- Closes the low end of a spill pan under an engine. The pan must hold leaked oil and coolant without weeping.
- Heights are from the ground, widths from the pan's centre line.
- The pan's sides are two upright webs, 920 apart.
- The pan's floor butts against the wall: underside at 41, top at 44.
- The pan's rim is at 308.
- A round drain socket, 44 across with an M30 bore, is joined to the outer face on the centre line, axis at 58. The pan should empty through it almost completely.
- Worst load: liquid up to the rim.
- Keep at least 10 off the ground.
- One for each set, 300 a year.

Liquid 264 mm deep presses with only 1000 × 9.81 × 0.264 = 2.6 kPa, so tight welds matter more than strength. A flat plate of 3 mm S235 welds well to the floor and webs. It measures 920 × 283, from 25 to 308 high.

The lower edge is the real choice. If the wall stopped at the floor's underside, the socket, which reaches down to 36, would hang over its edge. Going down to 25 leaves 11 mm of plate under the socket for an unbroken weld, and still clears the ground. The drain hole is 32 across, so its lowest point is at 42, just under the floor's top, and it holds nothing back. It also clears the M30 thread by 1 mm all round. Over some 15 mm of its width it cuts into the joint between floor and wall, where a seam inside the pan would be broken and weep. So that seam must run unbroken underneath the floor, on the 16 mm of plate that stand below it. Laser cutting gives outline and hole in one go.

The model, in OpenSCAD:

```openscad
// Pan end wall. Closes the pan's low end; the drain's lip is level with the floor.
// Drawn lying on its inner face: the origin is in the middle of that face, 166.5 above the ground, and y points up the wall.

$fn = 96;

WIDTH = 1100;
SIDE = WIDTH / 2;
DECK_T = 3;
RAIL_W = 90;
WEB = SIDE - RAIL_W;
PAN_Z = 25;
PAN_TOP = 308;
DRAIN_Z = 58;
DRAIN_THREAD = 30;
eps = 0.01;

w = 2 * WEB;
h = PAN_TOP - PAN_Z;
t = DECK_T;
hole = DRAIN_THREAD + 2;
points = [[0, DRAIN_Z - (PAN_TOP + PAN_Z) / 2]];

// Holes of diameter d from each point, through the thickness t.
module drill(d, points, t) {
    for (p = points)
        translate([p[0], p[1], -eps])
            cylinder(d = d, h = t + 2 * eps);
}

difference() {
    translate([-w / 2, -h / 2, 0])
        cube([w, h, t]);
    drill(hole, points, t);
}
```
